Loose wires in a control column must not get into a swinging crank and its spring strut. Positions are from the crank's pivot axis and from the wall that carries everything. The crank's outer face is 38.8 mm off the wall and its tip sweeps a 75 mm radius, never more than 57 mm behind the pivot or 59 mm in front; a vane on it, 56 mm in radius, swings behind the pivot, down to 34 mm below it; the crank's 40 mm hub reaches 54.8 mm off the wall. The strut runs back to a pin 230 mm behind and 54 mm above the pivot, with a 28 mm spring whose axis is 17.9 mm off the wall. The pin's anchor plate lies on the wall and comes down to 24 mm above the pivot. Two M4 studs stand 110 and 220 mm behind the pivot, 11 mm above it. The column's roof is 93.8 mm above the pivot and its rear wall 248.8 mm behind. A switch with its leads comes to within 36 mm in front of the pivot, 46 mm above it. It carries no load beyond the wires; 500 are needed yearly.

A screen on the wires' side is enough, since nothing pushes on it. It is 0.8 mm 304 sheet, laser-cut and folded twice: an upright wall, a floor under the spring, and a tab down to the two studs.

The wall's inner face stands 41 mm off the column's wall, 2.2 mm clear of the crank. It rises to 90 mm above the pivot, just under the roof. The floor starts 80 mm behind the pivot, because the crank swings through that level further forward. There the wall goes on alone. If it stopped 28 mm up, 8 mm over the hub, the crank's root and vane would be open to the wires, down to 34 mm below the pivot. So it hangs down as a skirt to 24 mm below the pivot, with a 44 mm hole that leaves the hub 2 mm all round. The electrics on the shelf below rise to 27 mm below the pivot and keep the skirt from going lower; 2 mm of the root's round rim shows under it, with no edge to catch a wire.

From 32 to 60 mm behind the pivot a toe goes on down to 35 mm below it, 1 mm past the vane. It hangs 3.6 mm over the circuit board, whose designer is asked to keep parts under it, and from there to the board's inner edge, below 2 mm in height. The tilt switch that the vane works faces the skirt from 10 mm, over twice the 4 mm at which it answers. The guard goes on over the hub before the shelf goes in.

The guard ends 30 mm in front of the pivot, short of the switch's leads. Three weak points follow: the front 110 mm is a springy free leaf; with the crank swung fully forward its tip stands 29 mm out past the guard; and the hub turns 13 mm out past the guard's wall. The guard alone does not keep wires out of the last two places: they must be tied back there, at least 45 mm off the wall, and at least 60 mm where they pass the hub, before the crank is swung. Leads that cross under the skirt to the shelf must be tied too, in front of the pivot and at least 30 mm below it.

The model, in CadQuery:

```python
"""Spring guard. Walls crank and strut off from the wires.
The inner face of the wall that carries it is at x = WALL_X; the crank's pivot axis is at y = 80, z = 260, with y to the back and z up."""

import cadquery as cq

COLUMN_W = 105
COLUMN_T = 1.2
WALL_X = COLUMN_W - COLUMN_T
CLEAR = {3: 3.4, 4: 4.5, 5: 5.5, 6: 6.6, 8: 9}
SPRING_GUARD_X, SPRING_GUARD_Y, SPRING_GUARD_Z, SPRING_GUARD_FLOOR, SPRING_GUARD_TAB = 62, (50, 326), (282, 350), 160, 18
SPRING_GUARD_STUDS = [(y, SPRING_GUARD_Z[0] - 11) for y in (190, 300)]
PIVOT_Y, PIVOT_Z = 80, 260
SPRING_GUARD_SKIRT, SPRING_GUARD_TOE, SPRING_GUARD_TOE_Y = 236, 225, (112, 140)  # lower edges, clear of the electrics below
SPRING_GUARD_HUB_HOLE = 44  # the crank's hub is 40
THIN_T = 0.8  # the guard's sheet


def block(x, y, z):
    return cq.Workplane(origin=(x[0], y[0], z[0])).box(x[1] - x[0], y[1] - y[0], z[1] - z[0], centered=False)


(front, rear), (low, high) = SPRING_GUARD_Y, SPRING_GUARD_Z
run = rear - SPRING_GUARD_FLOOR
middle = rear - run / 2
sheet = (SPRING_GUARD_X, SPRING_GUARD_X + THIN_T)
near = cq.selectors.NearestToPointSelector

guard = (
    cq.Workplane("XZ", origin=(0, rear, 0))
    .polyline([
        (sheet[0], high),
        (sheet[0], low),
        (WALL_X - THIN_T, low),
        (WALL_X - THIN_T, low - SPRING_GUARD_TAB),
        (WALL_X, low - SPRING_GUARD_TAB),
        (WALL_X, low + THIN_T),
        (sheet[1], low + THIN_T),
        (sheet[1], high),
    ])
    .close()
    .extrude(run)
    # Inside radius of the bends, then the outside
    .edges(near((sheet[1], middle, low + THIN_T)) + near((WALL_X - THIN_T, middle, low)))
    .fillet(THIN_T)
    .edges(near((sheet[0], middle, low)) + near((WALL_X, middle, low + THIN_T)))
    .fillet(2 * THIN_T)
    .union(block(sheet, (front, rear), (low + 6, high)))
    # The skirt covers the crank's root, its toe the vane; a slit parts it from the floor's bend
    .union(block(sheet, (front, SPRING_GUARD_FLOOR - 2), (SPRING_GUARD_SKIRT, high)))
    .union(block(sheet, SPRING_GUARD_TOE_Y, (SPRING_GUARD_TOE, high)))
    .cut(cq.Workplane("YZ").center(PIVOT_Y, PIVOT_Z).circle(SPRING_GUARD_HUB_HOLE / 2).extrude(COLUMN_W))
    .cut(cq.Workplane("YZ").pushPoints(SPRING_GUARD_STUDS).circle(CLEAR[4] / 2).extrude(COLUMN_W))
)

result = guard
```
